Two upright guards on the folder's front keep people from reaching into the swinging beam from the side. Their frames exist; design the panel that fills one. The same panel fits left and right, 120 a year.

Datum is the guard's rear lower corner, at the housing's front face. The frame's clear opening runs from 30 to 238 mm forward and from 4 to 876 mm up. Its two front corners have a 126 mm radius, its two rear ones are square. The rim round it is 20 mm wide across the panel. Three M8 screws hold the guard to the housing, 65, 415 and 815 mm up. They sit in 15 mm counterbores in the middle of the rear bar's 20 mm width and are driven from inside the opening, so the panel must leave them free.

The beam's end passes 117 mm inside the rim. If the panel has openings, nothing thicker than 10 mm may pass through them. No machine force acts on it. It stands in a dry hall with grinding dust, in plain view of the operator.

The panel only has to be a barrier, so it is 2 mm DC01 sheet, flat, laser cut 1 mm smaller all round than the frame's opening: 206 x 870 mm with two 125 mm corners. It is welded in along its edge, which the rim stiffens, and powder coated with the guard. It lies flush with the rim's outer face, so its inner face is 8 mm from the screws' axes and their counterbores stay open.

A sheet of the opening's own 208 x 872 mm has no room in the frame: where the welded frame comes out even slightly tight, it won't go in. The weld bridges the 1 mm gap. Along the rear bar the weld is left out for 15 mm above and below each screw's axis: only 2.5 mm of the bar lies between a counterbore and the outer face, and the weld could run through into the screw's way. The model doesn't yet show the weld or these breaks in it; the program only notes them.

It is pierced with 66 crosses, each 28 mm across with arms 7 mm wide. The widest place is the middle of a cross, where 9.9 mm would just pass. A fingertip that gets in there is still far from the beam, 117 mm beyond the rim.

The crosses stand 48 mm apart across the sheet and 50 mm apart up it, so at least 20 mm of metal remains between them, and 15 mm or more to the straight edges. At each rounded corner one cross is left out, because its centre would lie beyond the sheet's edge.

The laser cuts outline and crosses in one go, so 120 a year need no punching tool.

The part in CadQuery (millimetres):

```python
"""Guard sheet."""

from math import hypot
import cadquery as cq

SHEET_T = 2
GUARD_OUT = 242
GUARD_H = 880
GUARD_R = 130
GUARD_RIM_T, GUARD_BAR = 4, 30
SHEET_GAP = 1  # all round, bridged by the weld; along the rear bar this is left out 15 above and below each screw's axis
CROSS_Y, CROSS_Z = [-60 - 48 * k for k in range(4)], [40 + 50 * k for k in range(17)]

span, arm = 14, 3.5


def clear_of_rim(y, z):
    return hypot(max(-y - GUARD_OUT + GUARD_R, 0), max(abs(z - GUARD_H / 2) - GUARD_H / 2 + GUARD_R, 0)) < GUARD_R - 1.6 * span


crosses = [(y, z) for y in CROSS_Y for z in CROSS_Z if clear_of_rim(y, z)]

sheet = (
    cq.Workplane("YZ")
    .center(-(GUARD_OUT - GUARD_RIM_T + GUARD_BAR) / 2, GUARD_H / 2)
    .rect(GUARD_OUT - GUARD_RIM_T - GUARD_BAR - 2 * SHEET_GAP, GUARD_H - 2 * GUARD_RIM_T - 2 * SHEET_GAP)
    .extrude(SHEET_T / 2, both=True)
    .edges("|X")
    .edges("<Y")
    .fillet(GUARD_R - GUARD_RIM_T - SHEET_GAP)
)

# Each cross is a level slot and an upright one
level = cq.Workplane("YZ").pushPoints(crosses).rect(2 * span, 2 * arm).extrude(SHEET_T, both=True)
upright = cq.Workplane("YZ").pushPoints(crosses).rect(2 * arm, 2 * span).extrude(SHEET_T, both=True)

result = sheet.cut(level).cut(upright)
```
